An attendant strikes the emergency stop on the side of a massage robot's neck, and the client's hand switch hangs just below it; design the housing that carries both, 200 a year. Two M4 inserts in the neck's side panel face outward in one plane, 82 mm above and 40 mm below the panel's middle, and the neck's wall curves across that plane: near the top, toward the robot's nose, it stands up to 2 mm in front of it, and elsewhere it falls away by up to 23 mm behind it. The stop button needs a 22.3 mm hole in a wall of up to 4 mm and 21 mm of depth behind its front, and its leads enter the panel 19 mm above the middle; the hand switch has a 24 mm body under a 30 mm collar, and must lift out with one hand but not fall out when the robot is rolled.

The back edge has to follow a doubly curved neck, which a printer does at no extra cost, while a mould would not pay at 200 a year. So it is a hollow PA12 shell with 3 mm walls, 196 x 48 mm with round ends, printed from nylon powder and painted yellow. Its edge is cut to the neck's shape with 0.4 mm of clearance, so that it seats on its screws and not on the skin.

The front lies 22 mm outside the inserts' plane, which leaves room for the contacts. Two 12 mm pillars reach back to the inserts, with 4 mm of plastic under each recessed screw head. The button sits between them, 46 mm above the middle, so that a blow is carried at both ends.

The fork opens outward with a 24.8 mm slot. The switch's collar drops into a cup 3 mm deep, and must be lifted before it comes out.

The model, in CadQuery:

```python
"""Stop console."""

import math
import cadquery as cq

CLEAR = {2.5: 2.9, 3: 3.4, 4: 4.5, 5: 5.5, 6: 6.6, 8: 9, 10: 11, 12: 13.5}
BUTTON_HEAD = {3: 5.7, 4: 7.6, 6: 10.5, 8: 14}
PRINT_FIT = 0.4
PEDESTAL_ROWS = ((-140, 49, 138, 51, 160, 2.75), (-196, 66, 198, 74, 199, 2.85), (-236, 104, 243, 127, 217, 3), (-251, 170, 262, 203, 219, 3.1), (-240, 238, 260, 288, 207, 3.2),
                 (-206, 300, 255, 349, 181, 3.15), (-140, 345, 253, 395, 142, 2.9), (-64, 380, 253, 426, 110, 2.6), (8, 415, 253, 452, 87, 2.3), (58, 454, 248, 486, 75, 2.05),
                 (75, 512, 237, 541, 71, 2), (66, 603, 218, 627, 70, 2), (43, 694, 197, 717, 73, 2), (20, 746, 180, 774, 77, 2), (8, 775, 169, 806, 82, 2), (1, 806, 162, 838, 82, 2))
SIDE_PANEL = dict(top=(125, 775), foot=(164, 627))  # ends' centres in side view
INSERT = dict(thread=4)
PILLAR = dict(d=12, grip=4)  # round each screw that goes into an insert, and under its head
CONSOLE = dict(y=100, seat=78, w=48, length=196, wall=3, edge=4, stop=46, screws=(82, -40), holster=-66, holster_h=16, holster_w=38, cup=3)
GRIP = dict(d=24, collar=30, off=17)  # the client's hand switch; off: its axis from the console's face
STOP = dict(hole=22.3)  # IEC 60947-5-1, 22 mm


def spline_through(values, t):
    """The value at t (0 at the first, 1 at the second ...) on a smooth curve through the values."""
    k = min(int(t), len(values) - 2)
    t, b, c = t - k, values[k], values[k + 1]
    a, d = values[k - 1] if k else 2 * b - c, values[k + 2] if k + 2 < len(values) else 2 * c - b
    return b + t * (c - a + t * (2 * a - 5 * b + 4 * c - d + t * (3 * (b - c) + d - a))) / 2


def outline(ring):
    """A smooth closed wire of four quarters through a ring of points."""
    quarter = len(ring) // 4

    def at(k):
        return ring[k % len(ring)]

    def way(k):
        return ((at(k + 1) - at(k - 1)) * 8 - at(k + 2) + at(k - 2)) * (1 / 12)

    return cq.Wire.assembleEdges([
        cq.Edge.makeSpline(
            [at(first + k) for k in range(quarter + 1)],
            tangents=[way(first), way(first + quarter)],
            parameters=[float(k) for k in range(quarter + 1)],
            scale=False,
        )
        for first in range(0, len(ring), quarter)
    ])


def pedestal_rings():
    rings, count = [], 48
    for i in range(3 * len(PEDESTAL_ROWS) - 2):
        x0, z0, x1, z1, half, n = (spline_through(column, i / 3) for column in zip(*PEDESTAL_ROWS))
        ring = []
        for k in range(count):
            t = 2 * math.pi * (k + 0.5) / count
            q = (abs(math.cos(t)) ** n + abs(math.sin(t)) ** n) ** (1 / n)
            u, v = math.cos(t) / q, math.sin(t) / q
            ring.append(cq.Vector((x0 + x1 + (x1 - x0) * u) / 2, half * v, (z0 + z1 + (z1 - z0) * u) / 2))
        rings.append(ring)
    return rings


def pedestal_skin():
    return cq.Solid.makeLoft([outline(ring) for ring in pedestal_rings()])


def slope(a, b):
    """Of the line from a to b in side view, in degrees."""
    return math.degrees(math.atan2(b[1] - a[1], b[0] - a[0]))


PANEL_MIDDLE = [(a + b) / 2 for a, b in zip(SIDE_PANEL["top"], SIDE_PANEL["foot"])]
CONSOLE_AT = (
    cq.Location((PANEL_MIDDLE[0], CONSOLE["y"], PANEL_MIDDLE[1]))
    * cq.Location((0, 0, 0), (0, 1, 0), 90 - slope(SIDE_PANEL["foot"], SIDE_PANEL["top"]))
    * cq.Location((0, 0, 0), (1, 0, 0), 90)
    * cq.Location((0, 0, 0), (0, 1, 0), 180)
)  # on its face; Y runs up the panel
CONSOLE_SCREWS = [(0, y) for y in CONSOLE["screws"]]


def make_fork():
    """Holds the hand switch under its collar."""
    c = CONSOLE
    low, high = -GRIP["off"] - 1, GRIP["collar"] / 2
    slot_d = GRIP["d"] + 2 * PRINT_FIT
    return (
        cq.Workplane("XZ", origin=(0, c["holster"], GRIP["off"]))  # on the top of the hand switch's fork
        .moveTo(0, (low + high) / 2)
        .rect(c["holster_w"], high - low)
        .extrude(c["holster_h"])
        .edges("|Y")
        .fillet(1)
        .moveTo(0, GRIP["collar"])
        .slot2D(2 * GRIP["collar"] + slot_d, slot_d, 90)
        .cutBlind(c["holster_h"])
        .moveTo(0, 0)
        .circle(GRIP["collar"] / 2 + PRINT_FIT)
        .cutBlind(c["cup"])
    )


def make_console():
    """Carries the stop button, and the hand switch hangs in its fork."""
    c = CONSOLE
    depth = c["y"] - c["seat"]
    room = (
        cq.Workplane("XY", origin=(0, 0, -c["wall"]))
        .slot2D(c["length"] - 2 * c["wall"], c["w"] - 2 * c["wall"], 90)
        .extrude(-60)
    )
    pedestal = pedestal_skin().moved(cq.Location((0, 0, PRINT_FIT)) * CONSOLE_AT.inverse)
    pillars = cq.Workplane("XY").pushPoints(CONSOLE_SCREWS).circle(PILLAR["d"] / 2).extrude(-depth)
    console = (
        cq.Workplane("XY")
        .slot2D(c["length"], c["w"], 90)
        .extrude(-60)
        .faces(">Z")
        .edges()
        .fillet(c["edge"])
        .cut(room)
        .cut(cq.Workplane(obj=pedestal))
        .union(pillars)
    )
    console = (
        console
        .pushPoints(CONSOLE_SCREWS)
        .cboreHole(CLEAR[INSERT["thread"]], BUTTON_HEAD[INSERT["thread"]] + 0.6, depth - PILLAR["grip"], depth)
        .pushPoints([(0, c["stop"])])
        .hole(STOP["hole"], c["wall"])
    )
    return console.union(make_fork())


result = make_console()
```
